We need the side rail that closes the lowest and the topmost ring of a carton lift's tower, 160 a year. One piece must serve left and right, base and top.

Datum: the middle of the rail's outer face, which lies flat behind the posts.
- Its ends are welded to the edges of two corner angles, 1,192 mm apart.
- A guard is held by M6 screws from outside, 535 mm either side of the middle. They lie 10 mm below the centre line in the base ring and 10 mm above it in the top ring.
- In the base ring a sheet skirt hangs under the rail on three M8 bolts, 23 mm in from the outer face, at 475 and 75 mm toward the front and 325 mm toward the rear.

Moving chains pass 110 mm inside the outer face. In the base ring the bolt heads of the chains' take-up stand nearer, 45 mm inside it, and move up and down as the chains are tensioned. A fitter may stand on the rail: 1 kN at mid-span. Indoors, dry.

The rail is a beam between two welds that must also take screws from outside and bolts from below. A folded channel in 3 mm S235 does all of that: 80 mm high with 40 mm flanges turned inward, which leaves 70 mm to the chains and 5 mm to the take-up's bolt heads, so the flanges can't be made deeper. It is laser-cut, folded and drilled, and powder-coated with its ring once that is welded.

With the web upright, the fitter's 1 kN gives 1,000 x 1,192 / 4 = 298 N m. At the skirt's holes the section modulus is about 9,000 mm³, so 33 MPa at most from bending. A boot in the middle of the upper flange also twists the channel, whose shear centre lies 13 mm outside the outer face: 1,000 x 33 mm = 33 N m, which adds about 42 MPa where flange and web meet. That makes about 75 MPa along the rail, a third of the 235 MPa at which S235 yields.

Nobody can hold a nut behind the guard's screws, so the web has 8.7 mm holes for M6 clinch nuts. They sit 10 mm above and 10 mm below the centre line at both ends. The 9 mm skirt holes are in both flanges. The rail can thus be turned over for the other side or the other ring, and one drawing covers all four places. The unused holes do no harm at this load.

The part in CadQuery (millimetres):

```python
"""End side member. The origin is the middle of its outer face; Z runs along the rail toward the tower's rear, X is upright, and the flanges point along Y into the tower."""

import cadquery as cq

DEPTH, HEIGHT = 1460, 5500
JOINT_2 = 3470
POST_T = 4
CORNER_SIDE = 130
SHEET_T, CHANNEL_FLANGE, FLANGE_BOLT, LOW_CHANNEL = 3, 40, 23, 80
SIDE_SPAN = DEPTH - 2 * (POST_T + CORNER_SIDE)
TOP_RING_Z = HEIGHT - LOW_CHANNEL / 2
GUARD_FACE = 50
GUARD_GAP = 5
SIDE_PANEL = 1120
TALL_H = 2020
SKIRT_Y = 655
SKIRT_BOLTS = (-400, 0, 400)
CLEAR = {4: 4.5, 6: 6.6, 8: 9, 10: 11, 12: 13.5, 14: 15.5, 16: 17.5}
CLINCH_HOLE = 8.7


def both(size, middle=0):
    return middle - size / 2, middle + size / 2


def channel(web, flange, t, r, length):
    """A folded channel: back on the X axis, flanges along Y."""
    inside = (
        cq.Workplane("XY", origin=(0, t, 0))
        .box(web - 2 * t, flange, length, centered=(True, False, True))
        .edges("|Z and <Y")
        .fillet(r)
    )
    return (
        cq.Workplane("XY")
        .box(web, flange, length, centered=(True, False, True))
        .edges("|Z and <Y")
        .fillet(r + t)
        .cut(inside)
    )


def guard_screws(z, height):
    return z + GUARD_FACE / 2, z + height - GUARD_FACE / 2


TOP_ROW = guard_screws(JOINT_2 + GUARD_GAP, TALL_H)[1] - TOP_RING_Z
web = LOW_CHANNEL
length = SIDE_SPAN
nuts = [(x, z) for x in both(2 * TOP_ROW) for z in both(SIDE_PANEL - GUARD_FACE)]
flange_holes = [(FLANGE_BOLT, SKIRT_Y - DEPTH / 2 + z) for z in SKIRT_BOLTS]

# Holes for M6 clinch nuts
nut_holes = cq.Workplane("XZ").pushPoints(nuts).circle(CLINCH_HOLE / 2).extrude(-SHEET_T)
bolt_holes = cq.Workplane("YZ").pushPoints(flange_holes).circle(CLEAR[8] / 2).extrude(web / 2, both=True)

result = channel(web, CHANNEL_FLANGE, SHEET_T, SHEET_T, length).cut(nut_holes).cut(bolt_holes)
```
